This is the underside of a survey drone's left wing panel.

- Datum: the leading edge at the panel's root, on the chord plane; x outboard, y forward, mm.
- Leading edge through (0, 0), (250, -74), (500, -148), (700, -208), (850, -262), (950, -307), (1030, -350), (1100, -392). Trailing edge straight from (0, -322) to (1100, -493).
- Deepest at 40% of the chord: 19.5 mm at the root, 5.5 at the tip. The chord plane rises 2.2° outboard.
- The elevon takes all behind the line (386, -323) to (1022, -438). It hinges on tape along this skin.
- Servo cover: 59.2 × 53.2 mm, corners rounded at 6.6 mm, centred at (688, -264), long side along the hinge.
- Two M3 screws pass at (1082, -418) and (1082, -451).
- A spar carries most of the bending, at up to 5.5 g; rigid foam is poured against the skin.
- Sun, rain; smooth outside. No fibre lay-up.
- 200 a year.

With a spar for most of the bending and foam behind it, the skin has to hold the shape, stay smooth, shed rain, and take the panel's twist and a small share of the bending. ABS sheet of 0.8 mm does that: 5.5 g and 30 K of sun together stress it to 6.3 MPa, and on the foam it wrinkles only at 15 MPa. It vacuum-forms over the whole 1.1 m in one pull, takes paint, and needs only a simple mould. The finished skin weighs about 0.23 m² × 0.84 kg/m² = 190 g.

All openings are cut on the router afterwards, so the forming tool stays a plain wing surface. The elevon's cut-out runs 0.6 mm ahead of the hinge line. The gap is small because the tape bridges it and the hinge turns at this face, so the edges don't close on each other as the elevon moves. The inner corners of that cut-out are rounded at 1.6 mm, since a sharp corner in thin ABS starts a crack.

The servo's opening is 60 × 54 mm, which leaves a gap of 0.4 mm all round its cover, and two 4 mm holes let the M3 screws through with room for bonding errors.

CAD program (build123d, mm):

```python
"""Left lower skin.

It is modelled as the right one and mirrored, so outboard is -x; y is forward and z up.
The origin is on the aircraft's middle plane; the brief's datum lies at (-550, 116, 0).
"""

import math
from bisect import bisect
from functools import cache
from build123d import *

ROOT, TIP, DIHEDRAL = 550, 1650, 2.2
SEAM = 0.2  # each side of the wing joint
BODY = [(0, 226, -345, 48, 72), (100, 220, -341, 46, 69), (200, 207, -328, 42, 61), (300, 186, -305, 36, 48),
        (400, 158, -271, 29, 33), (470, 139, -239, 26, 24), (520, 125, -213, 24, 20.5), (ROOT, 116, -206, 23, 19.5)]
PANEL_NOSE = [BODY[-1][:2], (800, 42), (1050, -32), (1250, -92), (1400, -146), (1500, -191), (1580, -234), (TIP, -276)]
TIP_TAIL, TIP_TOP, TIP_BELLY = -377, 6.5, 5.5
FOIL = {1: (-0.45, 0.333), -1: (0.5, 0.455)}  # fullness aft and peak of the upper and lower curve, which give the reflex
SKIN, EDGE = 0.8, 0.6
GLUE = 0.15
RIM = GLUE / 2  # half the bond line between two skins
ELEVON_X, HINGE_Y, HORN_X = (936, 1572), (-207, -322), 1230
HINGE_GAP = {1: 3.5, -1: 0.6}
TAPE_T = 0.25
SERVO_AHEAD = 104
LOCK_Y = -26
LOCK_PITCH = 24
LOCK_W = 8
BRACKET_SCREWS = [(1632.5, -302), (1632.5, -335)]
HATCH_CORNER = 4
EAR_RIM = 3.5


def faired(rows, column, x, ends=(None, None)):
    """A smooth curve through one column of a table; ends gives its slope at the first and last row."""
    xs, vs = [r[0] for r in rows], [r[column] for r in rows]

    def slope(i):
        if i in (0, len(xs) - 1):
            j, given = (1, ends[0]) if i == 0 else (i - 1, ends[1])
            return (vs[j] - vs[i]) / (xs[j] - xs[i]) if given is None else given
        p, q = xs[i] - xs[i - 1], xs[i + 1] - xs[i]
        return ((vs[i] - vs[i - 1]) / p * q + (vs[i + 1] - vs[i]) / q * p) / (p + q)

    k = min(max(bisect(xs, x) - 1, 0), len(xs) - 2)
    h = xs[k + 1] - xs[k]
    t = (x - xs[k]) / h
    return (1 - t) ** 2 * ((1 + 2 * t) * vs[k] + t * h * slope(k)) + t * t * ((3 - 2 * t) * vs[k + 1] + (t - 1) * h * slope(k + 1))


def steps(a, b, n):
    return [a + (b - a) * k / n for k in range(n + 1)]


def crossing(f, a, b):
    """Where f changes its sign between a and b."""
    first = f(a) > 0
    for _ in range(28):
        middle = (a + b) / 2
        a, b = (middle, b) if (f(middle) > 0) == first else (a, middle)
    return middle


def along(start, end, x):
    """y on the straight line between two points."""
    return start[1] + (end[1] - start[1]) * (x - start[0]) / (end[0] - start[0])


@cache
def station(x):
    """Leading edge, trailing edge, height, depth and rise of the section at x."""
    x = abs(x)
    if x <= ROOT:
        return *(faired(BODY, column, x, (0, 0.1 if column == 2 else None)) for column in (1, 2, 3, 4)), 0
    tapered = (along((ROOT, a), (TIP, b), x) for a, b in zip(BODY[-1][2:], (TIP_TAIL, TIP_TOP, TIP_BELLY)))
    return faired(PANEL_NOSE, 1, x), *tapered, (x - ROOT) * math.tan(math.radians(DIHEDRAL))


def foil(x, w, side):
    """y and z of the upper (side 1) or lower (-1) outer face; w squared is the share of the chord."""
    nose, tail, top, belly, rise = station(x)
    u, (fullness, peak) = w * w, FOIL[side]
    crest = (top if side > 0 else belly) - RIM - EDGE * peak
    return nose + (tail - nose) * u, rise + side * (RIM + crest * w * (1 - u) * (1 + fullness * u) / peak + EDGE * u)


def skin_point(x, w, side, depth=0, width=0):
    """y and z at a depth under the outer face, for a rib of that width."""
    y, z = foil(x, w, side)
    if not depth:
        return y, z
    span = Vector(0.2, *(b - a for a, b in zip(foil(x - 0.1, w, side), foil(x + 0.1, w, side))))
    chord = Vector(0, *(b - a for a, b in zip(foil(x, w - 1e-4, side), foil(x, w + 1e-4, side))))
    nx, ny, nz = span.cross(chord).normalized() * side
    inward = (depth + abs(nx) * width / 2) / (ny * ny + nz * nz)
    return y + ny * inward, z + nz * inward


def share(x, y):
    nose, tail = station(x)[:2]
    return math.sqrt(max(nose - y, 0) / (nose - tail))


def skin_z(x, y, side, depth=0):
    """Height of the face that lies at a depth under the skin."""
    aim = y
    for _ in range(8 if depth else 1):
        at, z = skin_point(x, share(x, aim), side, depth)
        aim += y - at
    return z


def spline(points):
    return Edge.make_spline([Vector(p) for p in points], parameters=list(range(len(points))))


def closed(*edges):
    """A wire of these curves, with straight lines between them; a point stands for a corner."""
    ends = [(e @ 0, e @ 1) if isinstance(e, Edge) else (Vector(e), Vector(e)) for e in edges]
    lines = [Edge.make_line(a[1], b[0]) for a, b in zip(ends, ends[1:] + ends[:1])]
    return Wire([e for pair in zip(edges, lines) for e in pair if isinstance(e, Edge)])


def skin_section(x, side, hollow):
    _, tail, _, _, rise = station(x)
    outer = spline([(x, *skin_point(x, w, side)) for w in steps(0, 1, 16)])
    foot = (x, tail, rise + side * RIM)
    if not hollow:
        return closed(outer, foot)
    lands = [crossing(lambda w: side * (skin_point(x, w, side, SKIN)[1] - foot[2]) - 1e-4, 0.5, end) for end in (1, 0)]
    return closed(outer, foot, spline([(x, *skin_point(x, w, side, SKIN)) for w in steps(*lands, 16)]))


@cache
def panel_half(side, hollow=True):
    return Solid.make_loft([skin_section(x, side, hollow) for x in steps(ROOT + SEAM, TIP, 22)])


def hinge_y(x, ahead=0):
    return along(*zip(ELEVON_X, HINGE_Y), x) + ahead


HINGE_ENDS = [Vector(x, hinge_y(x), skin_z(x, hinge_y(x), -1) - TAPE_T / 2) for x in ELEVON_X]
HINGE_WAY = (HINGE_ENDS[1] - HINGE_ENDS[0]).normalized()
HINGE = Plane(HINGE_ENDS[0] + HINGE_WAY * ((HORN_X + 3 - ELEVON_X[0]) / HINGE_WAY.X), HINGE_WAY, HINGE_WAY.cross(Vector(0, 0, 1).cross(HINGE_WAY)))
SWEEP = math.degrees(math.atan2(HINGE_WAY.Y, HINGE_WAY.X))
SERVO_HATCH = dict(at=tuple(HINGE.from_local_coords((-15, SERVO_AHEAD + 8, 0)))[:2], turn=SWEEP, size=(42, 48), ledge=(9, 3), rim=4,
                   screws=[(x, y) for x in (-25.5, 25.5) for y in (-14, 14)])
LOCK_ENDS = [ROOT + k * (LOCK_PITCH + LOCK_W) / 2 for k in (-1, 1)]
LOCK = Plane((ROOT, LOCK_Y, max(skin_z(x, LOCK_Y, 1) for x in LOCK_ENDS)), (1, 0, 0),
             (0, skin_z(ROOT, LOCK_Y - 1, 1) - skin_z(ROOT, LOCK_Y + 1, 1), 2)).location
LOCK_HOLES = [LOCK * Pos(k * LOCK_PITCH / 2, 0) for k in (-1, 1)]


def hatch_place(hatch):
    return Location(hatch["at"], hatch.get("turn", 0))


def hatch_outline(hatch, ledge=1, more=0):
    """The opening, with that share of its ledge and so much more all round."""
    with BuildSketch() as outline:
        with Locations(hatch_place(hatch)):
            sizes = [size + 2 * (ledge * wide + more) for size, wide in zip(hatch["size"], hatch["ledge"])]
            RectangleRounded(*sizes, HATCH_CORNER + ledge * min(hatch["ledge"]) + more)
            if ledge and "ears" in hatch:
                margin = min(more, EAR_RIM)
                RectangleRounded(*(size + 2 * margin for size in hatch["ears"]), HATCH_CORNER + margin)
    return outline.sketch


def aft_of_hinge(span, ahead):
    with BuildSketch() as area:
        Polygon(*((x, station(x)[1] - 10) for x in span), *((x, hinge_y(x, ahead)) for x in span[::-1]), align=None)
    return area.sketch


def panel_cuts(side):
    with BuildSketch() as cuts:
        add(aft_of_hinge(ELEVON_X, HINGE_GAP[side]))
        fillet(cuts.vertices(), 1.6)
        if side > 0:
            with Locations(tuple(LOCK_HOLES[1].position)[:2]):
                Circle(2.5)
        else:
            add(hatch_outline(SERVO_HATCH))
            with Locations(*BRACKET_SCREWS):
                Circle(2)
    return cuts.sketch


@cache
def panel_skin(side):
    with BuildPart() as skin:
        add(panel_half(side))
        extrude(panel_cuts(side), amount=100, both=True, mode=Mode.SUBTRACT)
    return skin.part


part = panel_skin(-1)

with BuildPart() as left:
    mirror(part, about=Plane.YZ)

result = left.part
```
